A motor cable, 9 mm thick, lies as a flat spiral between a turning drum and a six-sided tray, and winds up and down as a wheel steers. This part closes the spiral's room from above. Datum: the drum's axis; x points to one side of the tray.

- Keep the cable from climbing over itself: the room is 10 mm high, below this part.
- The drum is 132 mm across, turns ±120° and rises through this part.
- The tray's walls are 330 mm across outside and 1.5 mm thick.
- Three standoffs with M5 threads carry it, 174 mm from the axis at 30°, 150° and 270°.
- The cable's last clip, 13 mm high, stands at x 152, y -88. The cable leaves there toward -y.
- At full spring travel a cover comes within 8 mm of this part's underside.
- It rides on a sprung wheel, indoors. 120 a year.

With 8 mm up to the cover, screw heads included, only a sheet fits. I laser-cut it from 1.5 mm aluminium 5052 and deburr it, since a cable rubs along its underside. Flat, with M5 button heads, it takes about 4.3 mm.

The outline is a hexagon 325 mm across flats, 1 mm clear of the tray's walls all round, so it drops in without fitting. The middle hole is 136 mm and leaves the drum 2 mm of air. That is far less than the 9 mm cable, which can't slip through.

The clip is 3 mm taller than the room. One corner is therefore cut away, beyond x 130 and y -66, with a 6 mm inner radius. The cable rises there under its clip and leaves without touching an edge. The three standoffs lie near other corners and keep their full support.

CAD program (CadQuery, mm):

```python
"""Tray lid. Notched over the steering cable's clip."""

import math
import cadquery as cq

DRUM_D = 132
DRUM_GAP = 2
TRAY_FLATS, TRAY_T, TRAY_PLAY = 330, 1.5, 1
LID_NOTCH = (130, 66)
TRAY_PCD = 348
CLEAR = {3: 3.4, 4: 4.5, 5: 5.5, 6: 6.6, 8: 9, 10: 11, 12: 13.5}


def tray_sheet():
    flats = TRAY_FLATS - 2 * (TRAY_T + TRAY_PLAY)
    return (
        cq.Workplane("XY")
        .polygon(6, 2 * flats / math.sqrt(3))
        .extrude(TRAY_T)
        .rotate((0, 0, 0), (0, 0, 1), 30)
        .edges("|Z")
        .fillet(4)
    )


notch = (
    cq.Workplane("XY")
    .box(DRUM_D, DRUM_D, TRAY_T, centered=(True, True, False))
    .edges("|Z")
    .fillet(6)
    .translate((LID_NOTCH[0] + DRUM_D / 2, -LID_NOTCH[1] - DRUM_D / 2, 0))
)

lid = (
    tray_sheet()
    .cut(notch)
    .faces(">Z")
    .workplane(origin=(0, 0, 0))
    .hole(DRUM_D + 2 * DRUM_GAP)
    .polarArray(TRAY_PCD / 2, 30, 360, 3)
    .hole(CLEAR[5])
)

result = lid
```
